In a welding cart, a wall must separate the welder's bay from the switchgear. It stands on the floor between two posts whose faces are 835 mm apart, under a rail 745 mm above the floor. Take the lower front corner as datum: the welder's back is 755 mm from the front post, and its signal plugs reach to 785 mm. Its two welding plugs, 28 mm thick and 133 mm above the floor, reach to 832 mm. Three cables leave that back and must cross the wall, sealed and held: a 12 mm mains cable at 258 mm height through an M20 gland, and two 6 mm signal cables at 213 and 168 mm through M16 glands. The gland nuts are 25 and 21 mm across flats. The air carries metal dust. One goes into each cart, 50 a year.

This wall carries little but cable glands, so 1.5 mm DC01 is enough. It is laser cut flat and welded to the posts on both sides, which also stiffens the frame's middle. A sheet of 835 x 745 mm would be exactly as large as the opening and have no play; a welded frame easily comes out a millimetre tight, and then it wouldn't go in. So I cut it to 833 x 744 mm, 1 mm short at each post and under the rail. A bead of sealant along all its edges, once the frame is painted, then keeps the dust out.

The place of the holes is the one real choice. Straight runs behind the welder need them beyond 785 mm, where the signal plugs end, and before 835 mm, where the rear post begins. The welding plugs reach further, but their tops, at 147 mm, lie 18 mm below the lowest cable. I set all three at 815 mm. The M20 nut reaches 14.4 mm from its centre to a corner, which leaves 5.6 mm to the post, and a cable can turn from the gland toward its plug.

The holes are 20.5 and 16.5 mm, half a millimetre over the threads. Their heights match the cables', 45 mm apart, so neighbouring nuts can be turned with a spanner.

The part in build123d (millimetres):

```python
"""Divider, flat on z = 0: x runs to the rear and y up. The opening's lower front corner, the brief's datum, lies at (-710, 147)."""

import math
from build123d import *

CART_L = 1500
FRAME_BOTTOM = 105
FRAME_TOP = 932
TUBE = 40
POST_Y = (CART_L - TUBE) / 2
MID_Y = 145
INNER_Y = POST_Y - TUBE / 2
LOW_Z = FRAME_BOTTOM + TUBE / 2
HIGH_Z = FRAME_TOP - TUBE / 2
LOW_TOP = LOW_Z + TUBE / 2
HIGH_BOTTOM = HIGH_Z - TUBE / 2
BAY_END = MID_Y - TUBE / 2
FLOOR_T = 2
PANEL_T = 1.5
SHEET_GAP = 1  # at each post and under the rail; sealed once the frame is painted
FLOOR_TOP = LOW_TOP + FLOOR_T
POWER_GLAND_AT, SIGNAL_GLAND_AT, STOP_GLAND_AT = ((105, z) for z in (405, 360, 315))  # in the divider
POWER_GLAND = 20
SIGNAL_GLAND = 16
BULKHEAD_PLAY = 0.5


def broken(points):
    """The corners of a section; (r, z, c) is chamfered by c."""
    out = []
    for before, p, after in zip(points[-1:] + points[:-1], points, points[1:] + points[:1]):
        if len(p) == 2:
            out.append(p)
        else:
            out += [tuple(p[i] + (q[i] - p[i]) * p[2] / math.dist(p[:2], q[:2]) for i in (0, 1)) for q in (before, after)]
    return out


def spun(points, mode=Mode.ADD):
    """Revolves a section (r, z) about z."""
    with BuildSketch(Plane.XZ) as section:
        Polygon(*broken(list(points)), align=None)
    return revolve(section.sketch, Axis.Z, mode=mode)


def revolved(points):
    with BuildPart() as part:
        spun(points)
    return part.part


def drill(holes):
    for pattern in holes:
        tool = revolved(pattern.section())
        with Locations(*pattern.places):
            add(tool, mode=Mode.SUBTRACT)


def flat(outline, thickness, holes=()):
    with BuildPart() as plate:
        extrude(outline, thickness)
        drill(holes)
    return plate.part


def field(x0, x1, y0, y1, corner=0, mode=Mode.ADD):
    with Locations(((x0 + x1) / 2, (y0 + y1) / 2)):
        return RectangleRounded(x1 - x0, y1 - y0, corner, mode=mode) if corner else Rectangle(x1 - x0, y1 - y0, mode=mode)


def pierce(points, d):
    with Locations(*points):
        Circle(d / 2, mode=Mode.SUBTRACT)


with BuildSketch() as outline:
    field(SHEET_GAP - INNER_Y, BAY_END - SHEET_GAP, FLOOR_TOP, HIGH_BOTTOM - SHEET_GAP, 2)
    pierce([POWER_GLAND_AT], POWER_GLAND + BULKHEAD_PLAY)
    pierce([SIGNAL_GLAND_AT, STOP_GLAND_AT], SIGNAL_GLAND + BULKHEAD_PLAY)

result = flat(outline.sketch, PANEL_T)
```
